This sheet is the outer ring of a servo motor's stator. It closes the magnetic path round twelve teeth and passes 19.1 Nm to an aluminium housing. A 70 mm stack takes 140; that is 2.8 million a year.

From the axis: the teeth are 7.8 mm wide, end on an 84.63 mm circle and carry 1.6 T at 500 Hz. Coil bobbins between them reach out to flats 41.5 mm from the axis, square to each tooth. The housing's bore is 94 mm, ±0.017, and takes at most 0.15 mm of interference before its walls yield. It gives up 0.09 mm when hot; epoxy on the rim will fill that. A 4 mm guide pin in the housing, in line with one tooth, reaches in to radius 45.8 and slides along the stack during assembly.

Outside and inside are both set by fits, so the free choice is how to keep enough iron between them. The material is M400-50A, 0.5 mm thick, stamped.

The rim is 94.13 mm, blanked to 0/-0.1. Interference then runs from 0.013 to 0.147 mm, below the housing's limit.

The inside is a twelve-sided opening with flats 41.6 mm from the axis, 0.1 mm clear of the bobbins. Each tooth's flux splits two ways and needs 7.8 / 2 = 3.9 mm of iron. The ring has 4.0 mm at the polygon's corners, its thinnest places between teeth.

Twelve recesses, 7.9 mm wide and 0.7 mm deep, locate the tips with 0.05 mm a side. Their floors on an 84.6 mm circle grip the teeth by 0.03 mm. The pin's notch is 4.6 mm wide with its floor at 45.5. It lies behind a tooth, whose own iron helps to carry the flux, and leaves 3.2 mm.

The model, in FreeCAD:

```python
"""Yoke lamination."""

import math

import FreeCAD as App
import Part
from FreeCAD import Vector

SLOTS = 12
STATOR_D = 94
SHRINK_FIT = 0.13
NOTCH_W, NOTCH_FLOOR = 4.6, 45.5  # takes the guide pin, which sets the stack's angle in the housing
SHEET = 0.5
TOOTH_W = 7.8
SLOT_FLOOR = 41.6
SLOT_R = 0.3
STAR_D = 84.6
TIP_PLAY = 0.05


def line(start, end):
    return Part.LineSegment(Vector(*start), Vector(*end)).toShape()


def arc(start, middle, end):
    return Part.Arc(Vector(*start), Vector(*middle), Vector(*end)).toShape()


RECESS_W = TOOTH_W + 2 * TIP_PLAY

# Outer edge, with the notch at +y
radius = (STATOR_D + SHRINK_FIT) / 2
x = NOTCH_W / 2
top = math.sqrt(radius**2 - x**2)
xr = x - SLOT_R
yr = NOTCH_FLOOR + SLOT_R
d = SLOT_R * math.sqrt(0.5)
outer = Part.Wire([
    arc((-x, top), (0, -radius), (x, top)),
    line((x, top), (x, yr)),
    arc((x, yr), (xr + d, yr - d), (xr, NOTCH_FLOOR)),
    line((xr, NOTCH_FLOOR), (-xr, NOTCH_FLOOR)),
    arc((-xr, NOTCH_FLOOR), (-xr - d, yr - d), (-x, yr)),
    line((-x, yr), (-x, top)),
])

# Inner edge: one flat of the polygon with its tooth recess, repeated around
half_flat = SLOT_FLOOR * math.tan(math.pi / SLOTS)
y = RECESS_W / 2
tip = math.sqrt((STAR_D / 2)**2 - y**2)
flat = [
    line((SLOT_FLOOR, -half_flat), (SLOT_FLOOR, -y)),
    line((SLOT_FLOOR, -y), (tip, -y)),
    arc((tip, -y), (STAR_D / 2, 0), (tip, y)),
    line((tip, y), (SLOT_FLOOR, y)),
    line((SLOT_FLOOR, y), (SLOT_FLOOR, half_flat)),
]
inner = Part.Wire([
    edge.rotated(Vector(0, 0, 0), Vector(0, 0, 1), i * 360 / SLOTS)
    for i in range(SLOTS)
    for edge in flat
])

lamination = Part.Face(outer).extrude(Vector(0, 0, SHEET))
lamination = lamination.cut(Part.Face(inner).extrude(Vector(0, 0, SHEET)))

result = lamination
Part.show(result)
```
